- Part of a slip clutch that protects a servo when someone forces a robot's head up or down.
- It turns with the servo's horn and rubs on the inside of a fixed steel cheek.
- Datum: the tilt axis.
- Horn: 17 mm across, four M3 threads on an 11 mm circle. A hub clamps this part to it from the other side, through a 16 mm bore in the cheek.
- Cheek: its edges lie 14 mm from the axis.
- Between servo case and cheek there are 5 mm, of which the horn needs at least 3.5.
- A spring presses the faces together with 690 N. This face must pass about half of the clutch's 2.3 N m, greased.
- It slips rarely and slowly, indoors. One per robot, 2,000 a year.

Phosphor bronze runs on greased steel without seizing, and 1 mm sheet leaves the horn 4 mm of the 5 mm gap.

The disc is 28 mm across, as large as the cheek can back up. It rubs on the ring between the 16 mm bore and its own edge, at a mean radius of 11 mm. With a friction of 0.15 it passes 0.15 x 690 x 0.011 = 1.14 N m, half of the clutch's torque. The pressure is 690 N / 415 mm² = 1.7 MPa.

Four 3.2 mm holes on the 11 mm circle take the screws that clamp it between horn and hub, so it cannot turn on the horn. There is no centre hole. A flat disc with round holes needs only a laser cut. Deburring follows, since a raised edge would score the cheek.

CAD program (CadQuery, mm):

```python
"""Clutch disc. Clamped between horn and hub, it rubs on the inside of the yoke's cheek."""

import cadquery as cq

HORN_PCD = 11
YOKE_W = 28
CLUTCH_DISC_T = 1
PIVOT_BORE = 3.2


result = (
    cq.Workplane("XY")
    .circle(YOKE_W / 2)
    .polarArray(HORN_PCD / 2, 45, 360, 4)
    .circle(PIVOT_BORE / 2)
    .extrude(CLUTCH_DISC_T)
)
```
